Where the spindle of a wafer polisher's platen rises through the wet basin, a fixed collar has to keep slurry (pH 2 to 11, 20 to 50 °C) from the bearings. All heights are from the deck: the basin's 15 mm polypropylene floor has a 220.2 mm opening round the spindle, the bearing housing inside it has a flange of 200 mm, an overflow pipe limits any flood to 45 mm, and above turns the platen, its underside at 67 mm, with a skirt of 244 mm bore that hangs down to 51 mm. The basin shifts up to 1.3 mm against the housing as it warms, and 30 collars a year are needed.

A plain polypropylene ring is enough: it withstands the slurry and is welded into the floor's opening, so that no seal is needed. Pipe is sold in 200 and 225 mm but not in 220 mm, so the ring is turned from 225 mm pipe with a 12.8 mm wall, whose bore of 199.4 mm leaves stock to remove inside and out.

The height of 60 mm answers three neighbours. It stands 15 mm above the overflow, so a blocked drain spills there and not into the bearings. It reaches 9 mm up inside the turning skirt, so spray has to go under the hem and then climb. It stays 7 mm below the platen.

Between collar and skirt there are (244 − 220) / 2 = 12 mm, so the two never touch. The 5 mm wall leaves a bore of 210 mm, which is 5 mm clear of the housing's flange, and still 3.7 mm when the warm basin has shifted.

CAD program (CadQuery, mm):

```python
"""Platen collar."""

import cadquery as cq

COLLAR_D = 220
COLLAR_H = 60
COLLAR_T = 5

result = (
    cq.Workplane("XY")
    .circle(COLLAR_D / 2)
    .circle(COLLAR_D / 2 - COLLAR_T)
    .extrude(COLLAR_H)
)
```
